- Links the shank of a leg exoskeleton to its ankle hinge and sets the shank's length.
- Datum: knee axis, with distances measured down the leg, and the floor of the shank link's slot.
- Slot: 16.8 wide and 2 deep, from 108 to the link's end at 236. M5 threads lie every 10 mm from 120 to 230.
- Ankle axis: 425 down at the middle setting, adjustable 30 mm each way, held by two screws.
- At the ankle the strut's inboard face lies 39 mm inboard of the slot's floor.
- Ankle bush: 14 mm outside, pressed in. A 4 mm stop pin sits 13.3 mm above the ankle axis.
- A pressure sensor, 24 × 16, is held by two M3 screws 16 mm apart along the strut, centred 256 down.
- Load: the exoskeleton's weight on one leg, 131 N, and 45 N fore and aft at the ankle.
- Close to shoe and trouser leg. 60 a year.

A strip with two bends does this job. I laser-cut it from 6 mm soft-annealed 42CrMo4, crank it by 19° over 112 mm and only then have it quenched and tempered. The bends' inner radius of 12 mm stretches the outer fibres by 20%, and hardened plate, good for some 10%, could crack. The weight, offset by 39 mm, bends it with 5.1 N m; over the 63 mm³ of section modulus left at a screw hole that is 81 MPa. The 45 N fore and aft, up to 225 mm below the lowest screw, add 10.1 N m across the strip's width; over 246 mm³ that is 41 MPa. The strip's edge thus bears 122 MPa, under a fifth of the hardened steel's yield strength, so there is ample reserve for stumbles.

The strip is 16 mm wide to slide in the slot. The first bend starts about 282 mm down, so at the shortest setting it still clears the link's end by some 16 mm.

Holes at 150, 170, 200 and 220 mm meet the 10 mm row. At every setting two of them, at least 50 mm apart, find a thread. The eye has a radius of 12 mm, which leaves 5 mm of steel round the bush. Its bore and the stop pin's hole are reamed and the small threads are cut after bending and hardening, so neither can pull them out of place.

Sharp laser-cut edges would fray the trouser leg beside them, so the outline is rounded to 0.5 mm on both faces, which is done before bending. Where the strip runs into the eye, a radius of 4 mm lets the rounding cutter follow the outline; it couldn't reach into a sharp corner.

The model, in build123d:

```python
"""Ankle strut. X runs up the leg, with the knee axis at 0, and Z outboard; the slot's floor is at Z = -3."""

from math import atan2, cos, degrees, hypot, radians, sin, tan
from build123d import *

SIDES = (-1, 1)
SHANK = 425
STOP_PIN_D = 4


def polar(radius, angle):
    return radius * cos(radians(angle)), radius * sin(radians(angle))


def across(points):
    """The points and their mirror images across Y."""
    return [(s * x, y) for x, y in points for s in SIDES]


STEP = 10
STRUT_TOP = 138
STRUT_SCREWS = [(-150, 0), (-220, 0)]
STRUT_HOLES = STRUT_SCREWS + [(STRUT_SCREWS[0][0] - k * STEP, 0) for k in (2, 5)]
STRUT_W, STRUT_T, STRUT_Z, STRUT_BEND_R = 16, 6, -3, 12
STRUT_KNEE, STRUT_RUN, STRUT_CRANK, EYE_R = 284, 112, 39, 12
STRUT_EDGE_R, STRUT_NECK_R = 0.5, 4
TRANSDUCER_DOWN, TRANSDUCER_SCREWS = 256, across([(8, 0)])
ANKLE_BUSH_D = 14
ANKLE_STOP_R = 13.3
UP = (Align.CENTER, Align.CENTER, Align.MIN)
CLEARANCE = {2: 2.4, 2.5: 2.9, 3: 3.4, 4: 4.5, 5: 5.5, 6: 6.6}


def holes(points, d, mouth, bottom, lead=0.0, plane=Plane.XY):
    """Holes along the plane's Z from mouth to bottom, with a 45 degree lead-in at the mouth."""
    way = 1 if bottom > mouth else -1
    with Locations(*[plane.location * Pos(x, y, mouth) * Rot(90 - 90 * way, 0, 0) for x, y in points]):
        Cylinder(d / 2, abs(bottom - mouth), align=UP, mode=Mode.SUBTRACT)
        if lead:
            Cone(d / 2 + lead, d / 2, lead, align=UP, mode=Mode.SUBTRACT)


def band_section(start, heading, moves, thickness, plane=Plane.XY):
    """The section of a bent strip. Its right face follows moves: a length, or (inner radius, angle to the left)."""
    at, edges = Vector(start), []
    left = lambda angle: Vector(polar(1, angle + 90))
    edges.append(Edge.make_line(at, at + left(heading) * thickness))
    for move in moves:
        if isinstance(move, tuple):
            radius, angle = move
            reach = radius + thickness if angle > 0 else -radius
            centre = at + left(heading) * reach
            edges += [Edge.make_three_point_arc(*[centre - left(heading + angle * f) * r for f in (0, 0.5, 1)]) for r in (reach, reach - thickness)]
            heading += angle
            at = centre - left(heading) * reach
        else:
            end = at + Vector(polar(move, heading))
            edges += [Edge.make_line(at + left(heading) * t, end + left(heading) * t) for t in (0, thickness)]
            at = end
    edges.append(Edge.make_line(at, at + left(heading) * thickness))
    return plane * Face(Wire(edges))


STRUT_ANGLE = degrees(atan2(STRUT_CRANK, STRUT_RUN))
STRUT_SETBACK = [r * tan(radians(STRUT_ANGLE / 2)) for r in (STRUT_BEND_R + STRUT_T, STRUT_BEND_R)]
STRUT_PATH = ((-SHANK - EYE_R - 1, STRUT_Z - STRUT_CRANK), 0,
              [SHANK + EYE_R + 1 - STRUT_KNEE - STRUT_RUN - STRUT_SETBACK[0], (STRUT_BEND_R, STRUT_ANGLE), hypot(STRUT_RUN, STRUT_CRANK) - sum(STRUT_SETBACK),
               (STRUT_BEND_R, -STRUT_ANGLE), STRUT_KNEE - STRUT_TOP + 1 - STRUT_SETBACK[1]], STRUT_T)

with BuildPart() as part:
    extrude(band_section(*STRUT_PATH, Plane.XZ), 20, both=True)
    with BuildSketch() as plan:
        with Locations((-(SHANK + STRUT_TOP) / 2, 0)):
            SlotOverall(SHANK - STRUT_TOP, STRUT_W)
        with Locations((-SHANK, 0)):
            Circle(EYE_R)
        fillet([v for v in plan.vertices() if v.X < EYE_R - SHANK], STRUT_NECK_R)
    extrude(amount=80, both=True, mode=Mode.INTERSECT)
    # The outline is rounded on both faces, to spare the trouser leg
    fillet(part.edges().filter_by(Axis.Y, reverse=True).filter_by(Axis.Z, reverse=True), STRUT_EDGE_R)
    holes([(-SHANK, 0)], ANKLE_BUSH_D, 0, -80)
    holes([(ANKLE_STOP_R - SHANK, 0)], STOP_PIN_D, 0, -80)
    holes(STRUT_HOLES, CLEARANCE[5], STRUT_Z + STRUT_T, STRUT_Z)
    holes([(x - TRANSDUCER_DOWN, y) for x, y in TRANSDUCER_SCREWS], 3, STRUT_Z + STRUT_T, STRUT_Z)

result = part.part
```
